A drone's nose needs a removable lid over its batteries and its recovery parachute, which must throw the lid off with a push of about 3 kN, while in flight the air lifts it with about 170 N. With x counted aft from the nose tip and heights from the underside of the belly strips, the opening's lower edge rises in a straight line from height 385 mm at x 0 to 455 at x 832, and its rear edge stands square to that line; the body outside is about 142 mm in half width and 492 high at x 120, 226 and 674 at x 430, and 269 and 781 at x 832. Six M4 threads for breakable nylon screws wait under the lid, three a side, 260, 500 and 760 mm along the line and 11 above it; 60 lids a year, used in rain and sun.

The lid has to be light, because the parachute must throw it clear. A 1.5 mm ASA shell does that, and its double curvature keeps it stiff without ribs that lines could catch on.

Above the hatch line the body narrows all the way to the roof, so the sheet forms over a simple tool and lifts straight off. The lid is one piece, about 820 mm long, and uncovers everything below it at once.

It stops 0.5 mm short of the seam lines, so that it lifts without rubbing. Six 4.5 mm holes, drilled square to the skin, take the M4 screws with room for the sheet's tolerance. The screws are the weak link: at about 350 N each they hold 2.1 kN, twelve times the air's pull and well below the parachute's push. The lid has no lip or hook that could hold it back.

The part in build123d (millimetres):

```python
"""Nose hatch. x runs aft along the opening's lower edge, which rises 4.8 degrees, and z square to it; the origin lies at the brief's x 0, height 385."""

import math
from bisect import bisect
from functools import cache
from build123d import *

LEFT, RIGHT = SIDES = (-1, 1)
BOND = 0.15  # glue line
SEAM = 1  # gap round a hatch
POD = [
    (0, 0, 348, 348, 0, 0, 0, 0),
    (30, 98, 278, 410, 30, 76, 12, 34),
    (120, 142, 178, 492, 48, 104, 22, 70),
    (260, 186, 98, 584, 62, 130, 30, 110),
    (430, 226, 50, 674, 70, 158, 34, 135),
    (640, 256, 26, 742, 72, 185, 36, 150),
    (850, 270, 20, 784, 72, 202, 36, 156),
    (1060, 274, 20, 801, 72, 212, 36, 160),
    (1300, 275, 20, 804, 72, 215, 36, 160),
    (2050, 275, 20, 804, 72, 215, 36, 160),
    (2400, 275, 20, 795, 72, 215, 34, 151),
    (2640, 270, 26, 786, 70, 208, 32, 144),
    (2880, 246, 76, 762, 64, 186, 30, 120),
    (3150, 194, 184, 708, 54, 142, 26, 88),
    (3450, 124, 356, 644, 46, 88, 24, 64),
    (3660, 82, 448, 610, 40, 52, 22, 54),
]
POD_WALL = 1.5
KEEL, ROOF = -0.5, 10.5  # where these lie on the way round a section
HATCH_RISE = 4.8
HATCH_LONG = 835
HATCH = Plane((0, 0, 385)).rotated((0, -HATCH_RISE, 0))  # the nose hatch lies on this plane
TAB = (20, 40, 4)  # nut tab: across, along and thick
TAB_HOLE = 11
Y = Vector(0, 1, 0)


def on(at, z_dir, x_dir=None):
    """A place with its z axis along z_dir."""
    return Plane(origin=at, x_dir=x_dir, z_dir=z_dir).location


def block(x0, x1, y0, y1, z0, z1, mode=Mode.ADD):
    with Locations(((x0 + x1) / 2, (y0 + y1) / 2, (z0 + z1) / 2)):
        Box(abs(x1 - x0), abs(y1 - y0), abs(z1 - z0), mode=mode)


def pierce(places, d, reach=8):
    """Holes through a skin, along each place's z axis."""
    with Locations(*places):
        Cylinder(d / 2, 2 * reach, mode=Mode.SUBTRACT)


def corners(a, b):
    return [(i * a, j * b) for i in SIDES for j in SIDES]


def solve(f, lo, hi):
    """Where f changes sign between lo and hi."""
    rising = f(hi) > f(lo)
    for _ in range(32):
        mid = (lo + hi) / 2
        lo, hi = (lo, mid) if (f(mid) > 0) == rising else (mid, hi)
    return (lo + hi) / 2


def pod_sizes(x):
    """A row of POD at any x, on curves that never overshoot; they run with the root of x, which rounds the nose."""
    roots = [math.sqrt(row[0]) for row in POD]
    k = min(bisect(roots, math.sqrt(x)), len(POD) - 1) - 1
    h = roots[k + 1] - roots[k]
    t, sizes = (math.sqrt(x) - roots[k]) / h, []
    for i in range(1, 8):
        p, q, r = [(POD[j + 1][i] - POD[j][i]) / (roots[j + 1] - roots[j]) for j in (max(k - 1, 0), k, min(k + 1, len(POD) - 2))]
        m0, m1 = [2 * a * b / (a + b) if a * b > 0 else 0 for a, b in ((p, q), (q, r))]
        sizes.append((1 + 2 * t) * (1 - t) ** 2 * POD[k][i] + t * (1 - t) ** 2 * h * m0 + t * t * (3 - 2 * t) * POD[k + 1][i] + t * t * (t - 1) * h * m1)
    return sizes


@cache
def pod_net(x):
    """Control points of the section: shallow vee, chine, side, bevel, shoulder and crown."""
    w, keel, roof, r, shoulder, drop, bevel = pod_sizes(x)
    side = roof - keel - bevel - 1.6 * r
    lean = 0.045 * side
    half = [(0.2 * (w - r), keel), (w - 1.3 * r, keel + 0.13 * r), (w - 0.2 * r, keel + 0.27 * r), (w, keel + 1.3 * r), (w, keel + 1.1 * r + 0.4 * side),
            (w - 0.4 * lean, roof - bevel - 0.1 * side), (w - lean, roof - 0.82 * bevel), (0.7 * shoulder + 0.3 * (w - lean), roof - 0.84 * drop - 0.16 * bevel),
            (shoulder, roof - drop), (0.8 * shoulder, roof - 0.55 * drop), (0.35 * shoulder, roof)]
    return half + [(-y, z) for y, z in reversed(half)]


def pod_point(x, s):
    net, k, t = pod_net(x), math.floor(s), s % 1
    weights = ((1 - t) ** 3, 3 * t**3 - 6 * t * t + 4, -3 * t**3 + 3 * t * t + 3 * t + 1, t**3)
    return Vector(x, *(sum(w * net[(k - 1 + j) % len(net)][i] for j, w in enumerate(weights)) / 6 for i in (0, 1)))


def pod_normal(x, s):
    return (pod_point(x, s + 0.01) - pod_point(x, s - 0.01)).cross(pod_point(x + 0.1, s) - pod_point(x - 0.1, s)).normalized()


def pod_ring(x, s, depth):
    """The point at that depth under the skin, in the plane at x."""
    n = pod_normal(x, s)
    return pod_point(x, s) - Vector(0, n.Y, n.Z) * (depth / (n.Y**2 + n.Z**2))


@cache
def pod_half_width(x, z, depth=0):
    return pod_ring(x, solve(lambda s: pod_ring(x, s, depth).Z - z, KEEL, ROOF), depth).Y


def quartered(points):
    """A smooth ring through 44 points, in four edges."""
    curve = Edge.make_spline(points, periodic=True, parameters=list(range(45))).geom_adaptor()
    quarters = [([points[(k + j) % 44] for j in range(12)], [Vector(curve.DN(t, 1)) for t in (k, k + 11)]) for k in range(0, 44, 11)]
    return Wire([Edge.make_spline(*quarter, parameters=list(range(12)), scale=False) for quarter in quarters])


POD_STATIONS = [850 * (k / 30) ** 2 for k in range(1, 31)] + [850 + 62 * k for k in range(1, 46)] + [POD[-1][0] - 1]


@cache
def pod_body(depth, x0, x1, joint=KEEL):
    """The pod from before x0 to past x1, less depth all round. Its loft closes at joint, away from the panel that is cut from it."""
    stations = POD_STATIONS[max(bisect(POD_STATIONS, x0) - 2 - (depth > 0), 0):bisect(POD_STATIONS, x1) + 2 + (depth > 0)]
    rings = []
    for x in stations:
        points = [pod_point(x, s) - pod_normal(x, s) * depth for s in (joint + k / 2 for k in range(44))]
        if x in (stations[0], stations[-1]):
            flat = sum(p.X for p in points) / len(points)
            points = [Vector(flat, p.Y, p.Z) for p in points]
        rings.append(quartered(points))
    return Solid.make_loft(rings)


def pod_skin(x0, x1, keep, joint=KEEL, frame=Plane.XY, outer=0, inner=POD_WALL):
    """Adds what lies of the skin inside the box keep, in frame's coordinates."""
    add(frame.to_local_coords(pod_body(outer, x0, x1, joint)))
    block(*keep, mode=Mode.INTERSECT)
    add(frame.to_local_coords(pod_body(inner, x0, x1, joint)), mode=Mode.SUBTRACT)


def hatch_point(along, over):
    """x and z of a point in the nose hatch's frame."""
    p = HATCH.from_local_coords((along, 0, over))
    return p.X, p.Z


UNDER_SCREW = Pos(0, -TAB_HOLE, -TAB[2])


def nut_tab_at(x, z, side, lean):
    """Places of a nut tab that lies inside the skin at x, z, and of the screw that holds a panel to it. The screw's end points up, less lean toward the nose."""

    def under_skin(i, j, depth):
        p = Vector(x, 0, z) + Vector(i, 0, j).rotate(Axis.Y, -lean)
        return p + Y * side * pod_half_width(p.X, p.Z, depth)

    a, b, c, d = [under_skin(i, j, POD_WALL + BOND / 3) for i, j in corners(TAB[0] / 2, TAB[1] / 2)]
    normal = max(((p - a).cross(c - a).normalized() * side for p in (b, d)), key=lambda n: min((p - a).dot(n) for p in (b, d)))
    head = under_skin(0, TAB_HOLE, -BOND)
    seat = head - normal * (head - a).dot(normal)
    return on(seat, normal, (a - c) * side) * UNDER_SCREW, on(head, normal)


def nut_tabs(seam, lean=0, sides=SIDES):
    return [nut_tab_at(x, z, side, lean) for side in sides for x, z in seam]


HATCH_SEAM = [hatch_point(along, 0) for along in (260, 500, 760)]
FAR = 1000
IN_HATCH = HATCH.location.inverse()

with BuildPart() as hatch:
    pod_skin(0, HATCH_LONG, (-FAR, HATCH_LONG - SEAM / 2, -FAR, FAR, SEAM / 2, FAR), frame=HATCH)
    pierce([IN_HATCH * screw for _, screw in nut_tabs(HATCH_SEAM)], 4.5)

result = hatch.part
```
